A robot's cables rise through the middle of its greased waist reducer. This part stands still on the base and keeps grease and cables apart. Heights count up from the underside of the base's deck.

- Deck: 58 mm bore up to 20 mm, with a lead-in; four M4 threads in its underside on a 72 mm circle. Screw heads below start 57 mm from the axis.
- Reducer carrier, standing still: 57 mm bore from 20 to 62 mm, with a sharp lower edge. Grease must not pass here.
- Reducer sleeve: 58 mm bore from 62 to 131 mm, turning at up to 1,180 rpm. No contact.
- Turret: a 56 × 72 × 7 lip seal from 132 to 139 mm, turning ±170° at 225°/s. The turret's floor is at 144 mm.
- A plastic cable liner runs through the full length, in a 50 mm bore. It is pressed in from above, grips only in the top 30 mm and rests on the tube's end with a 55 mm collar.
- Fitted from below. 1,000 a year.

The tube carries almost no load; its diameters and surface matter. It is turned from C45, ground where the lip seal runs, and blackened.

The 50 mm bore goes straight through for the liner. Outside, 57.96 mm locates in the deck for the first 19 mm. The last 0.5 mm of this foot is a chamfer, which finds the way into the deck; with 0.04 mm of play, a sharp edge would catch. Above that, 55.96 mm suits the seal and leaves 1 mm all round to the spinning sleeve. The wall there is 3 mm.

An O-ring groove at 30 mm seals against the carrier. Its floor is 53.8 mm across, which squeezes a 2 mm cord by 20% and leaves 1.9 mm of wall. On its way in, the ring stands 0.4 mm proud of the carrier's bore all round, and the sharp edge there can cut it. The reducer's maker is asked for a smooth 20° lead-in at that edge, 2 mm long. It opens to 58.5 mm, wider than the ring's 57.8 mm, and ends at 22 mm, below the groove. A 1 mm chamfer at the top leads the tube through the lip seal.

Below the deck, a flange 84 mm across and 4 mm thick takes four M4 screws. It stays 15 mm clear of the neighbouring screw heads. The tube ends level with the turret's floor at 144 mm.

CAD program (CadQuery, mm):

```python
"""Cable tube."""

import cadquery as cq

PLAY = 0.04  # off the shaft of a pilot
LEAD = 0.5  # lead-in chamfer
CLEAR = {3: 3.4, 4: 4.5, 5: 5.5, 6: 6.6, 8: 9, 10: 11}
WAIST_UNIT_BORE = 57
TUBE_SEAL_BORE = 56
TUBE_RING_CORD = 2
TUBE_BOLTS, TUBE_BORE, TUBE_FOOT, TUBE_L, TUBE_FLANGE = (4, 72, 4, 45), 50, 58, 144, 4  # bolts: count, circle, size, start
TUBE_RING_Z = 30
FLANGE_D = 84
FOOT_L = 19
EDGE = 1

# Squeezed by 20%, it fills three quarters of its groove.
gland = 0.8 * TUBE_RING_CORD
room = 1.3 * TUBE_RING_CORD

flange_r = FLANGE_D / 2
foot_r = (TUBE_FOOT - PLAY) / 2
tube_r = (TUBE_SEAL_BORE - PLAY) / 2
bore_r = TUBE_BORE / 2
groove_r = WAIST_UNIT_BORE / 2 - gland

# half section: radius, z
profile = [
    (bore_r + EDGE, -TUBE_FLANGE),
    (flange_r - EDGE, -TUBE_FLANGE),
    (flange_r, -TUBE_FLANGE + EDGE),
    (flange_r, -EDGE),
    (flange_r - EDGE, 0),
    (foot_r, 0),
    (foot_r, FOOT_L - LEAD),
    (foot_r - LEAD, FOOT_L),
    (tube_r, FOOT_L),
    (tube_r, TUBE_RING_Z - room / 2),
    (groove_r, TUBE_RING_Z - room / 2),
    (groove_r, TUBE_RING_Z + room / 2),
    (tube_r, TUBE_RING_Z + room / 2),
    (tube_r, TUBE_L - EDGE),
    (tube_r - EDGE, TUBE_L),
    (bore_r + EDGE, TUBE_L),
    (bore_r, TUBE_L - EDGE),
    (bore_r, -TUBE_FLANGE + EDGE),
]
tube = cq.Workplane("XZ").polyline(profile).close().revolve(360, (0, 0, 0), (0, 1, 0))

count, circle, size, start = TUBE_BOLTS
screws = (
    cq.Workplane("XY", origin=(0, 0, -TUBE_FLANGE))
    .polarArray(circle / 2, start, 360, count)
    .circle(CLEAR[size] / 2)
    .extrude(TUBE_FLANGE)
)

result = tube.cut(screws)
```
